On a spraying drone, 20 mm round tubes are bolted against flat faces, and this spacer goes between the two. The tube's axis must lie 19.5 mm from the flat face and parallel to it. One M5 bolt passes square through the flat face, the spacer and the middle of the tube.

Four of the six on each aircraft carry the tank's cross tubes. With 65 kg of tank, liquid and pumps at 2.5 g, each takes about 400 N across the bolt and square to the tube. The flat face there is a 16 mm square pad, turned by 22° to the tube; at the other two places it is the inside of a channel's back, 17 mm wide between flanges that stand 8.5 mm above it, and the tube crosses over both flanges. Everything gets wet with spray. That makes 600 pieces a year.

A bolted tube rolls and dents if it touches a flat face along one line, so the spacer gives it a curved seat on one side and a plain flat on the other. The flat lets the pad behind it stand at any angle.

I make it a 16 x 16 mm block of 6061: it matches the pad and goes between the channel's flanges with 0.5 mm to spare on each side. The web under the tube is 9.5 mm, which with the tube's 10 mm radius gives the 19.5 mm asked for, and keeps the tube 1 mm clear of the flanges.

The seat is 2.2 mm deep and about 12.5 mm wide. Its flanks share the 400 N side load with the bolt, and it stays shallow enough for the tube to drop straight in.

The section is the same along its whole length, so it is milled standing on end, and a 5.3 mm hole is then drilled in a jig. The close hole keeps the tube from shifting.

The model, in OpenSCAD:

```openscad
// Tube saddle.

$fn = 96;

CLOSE_5 = 5.3;  // hole for bolts across tubes
SADDLE_L = 16;
SADDLE_W = 16;
TUBE_SADDLE_WEB = 9.5;
CROSS_D = 20;
eps = 0.01;

d = CROSS_D;
web = TUBE_SADDLE_WEB;
height = web + 2.2;

difference() {
    translate([-SADDLE_L / 2, -SADDLE_W / 2, 0])
        cube([SADDLE_L, SADDLE_W, height]);

    // tube seat
    translate([0, 0, web + d / 2])
        rotate([0, 90, 0])
            cylinder(d = d, h = SADDLE_L + 2 * eps, center = true);

    // bolt hole
    translate([0, 0, -eps])
        cylinder(d = CLOSE_5, h = height + 2 * eps);
}
```
